An electric actuator lifts a vertical hitch pin by 60 mm, but stands beside it: the axes are 44 mm apart. This part links the two. The actuator's 16 mm rod ends in an M8 thread and presses on the part's upper face. The pin hangs from a shoulder screw with a 10 mm shoulder, 16 mm long, and must stay free to shift a little, so that none of the train's pull reaches the actuator. Below, the part comes to rest on a 40 mm bush; above, it stops against a bracket 75 mm higher than that bush. Peak lifting force is 300 N. It works indoors near the floor, and 100 are needed a year.

The stops fix the thickness: 75 mm between them less 60 mm of travel leaves 15 mm. That also gives the pin its freedom, because a 16 mm shoulder through 15 mm plate has 1 mm of end play, and an 11 mm hole leaves 0.5 mm all round.

A flat link is enough, so it is laser-cut from S235 plate, tumbled and zinc-plated. The outline is a plain slot shape, 76 × 32 mm, with the second hole 9 mm for the rod's M8 screw.

The rod holds the link rigidly while the pin hangs loose, so bending peaks at the rod: 300 N × 44 mm = 13.2 Nm. Across the hole the section is 23 × 15 mm, and 13,200 / 862 = 15 MPa. Strength doesn't govern here.

The part in CadQuery (millimetres):

```python
"""Crosshead."""

import cadquery as cq

CLEARANCE = {3: 3.4, 4: 4.5, 5: 5.5, 6: 6.6, 8: 9, 10: 11, 12: 13.5}  # ISO 273
THICK = 15
HITCH_X = 52
SHOULDER_SCREW = (10, 16)  # ISO 7379; the pin hangs on it with play, so that the actuator takes none of the pull
CYLINDER_X = 96

reach = CYLINDER_X - HITCH_X
result = (
    cq.Workplane("XY")
    .center(reach / 2, 0)
    .slot2D(reach + 32, 32)
    .center(-reach / 2, 0)
    .circle(CLEARANCE[SHOULDER_SCREW[0]] / 2)
    .moveTo(reach, 0)
    .circle(CLEARANCE[8] / 2)
    .extrude(THICK)
)
```
